In a soft starter for a 300 hp pump motor, two disc thyristors are pressed between heat sinks. This part carries the pull of three bolts to the springs over the two discs.

- Bolts: at 0 and ±58 mm from the middle, in insulating sleeves 9.8 mm across. The sleeves' heads press on the outer face.
- Springs: at ±29 mm, bearing on the inner face at a rim 25 mm across. Each set sits on a stud whose 12 mm guide must be steered.
- Studs: each ends in an M8 thread, 23.8 mm beyond the inner face. Before assembly a 4 mm washer and a 6.8 mm nut on the outer face hold the springs loaded.
- Load: 8.6 kN a disc, and 10 kN if the bolts are overtightened. Count each outer bolt at a third of the total.
- Room: a sink channel 32 mm wide, open at both ends.
- Sinks reach about 70 C.
- Quantity: 3,000 a year.

Bending over the discs decides the material. With 10 kN on each disc, an outer bolt pulls 20 / 3 = 6.7 kN at a lever of 29 mm. The section there is 30 mm less a 12.5 mm hole, 10 mm thick: 6,670 x 29 / (17.5 x 10² / 6) = 663 MPa. Plain C45 would yield, so the bar is 42CrMo4 hardened to 34 HRC, which yields at about 900 MPa.

It is sawn from flat stock, drilled, hardened and zinc plated. The shape needs nothing but holes.

- **Width 30 mm:** the 25 mm spring rims seat fully, and 1 mm stays free on each side in the channel.
- **Thickness 10 mm:** washer and nut still leave 3 mm of stud thread showing. At 8 mm the stress would pass 1,000 MPa.
- **Holes:** 12.5 mm steers the 12 mm guides. 10.2 mm passes the sleeves with 0.2 mm a side.
- **Length 136 mm:** 4.9 mm of steel remains beyond each outer hole.

CAD program (build123d, mm):

```python
"""Clamp bar."""

from build123d import *

CLAMP_PITCH = 58
CLAMP_X = (-CLAMP_PITCH, 0, CLAMP_PITCH)
DISC_X = (-CLAMP_PITCH / 2, CLAMP_PITCH / 2)
CLAMP_BAR = (136, 30, 10)
SLEEVE_HOLE = {"load": 10.2, "line": 9.1}  # the bar takes 10.2; 9.1 is for the heat sink beyond the discs
GUIDE_HOLE = 12.5
UP = (Align.CENTER, Align.CENTER, Align.MIN)

with BuildPart() as bar:
    Box(*CLAMP_BAR, align=UP)
    for xs, d in ((CLAMP_X, SLEEVE_HOLE["load"]), (DISC_X, GUIDE_HOLE)):
        with Locations([(x, 0) for x in xs]):
            Hole(d / 2)

result = bar.part
```
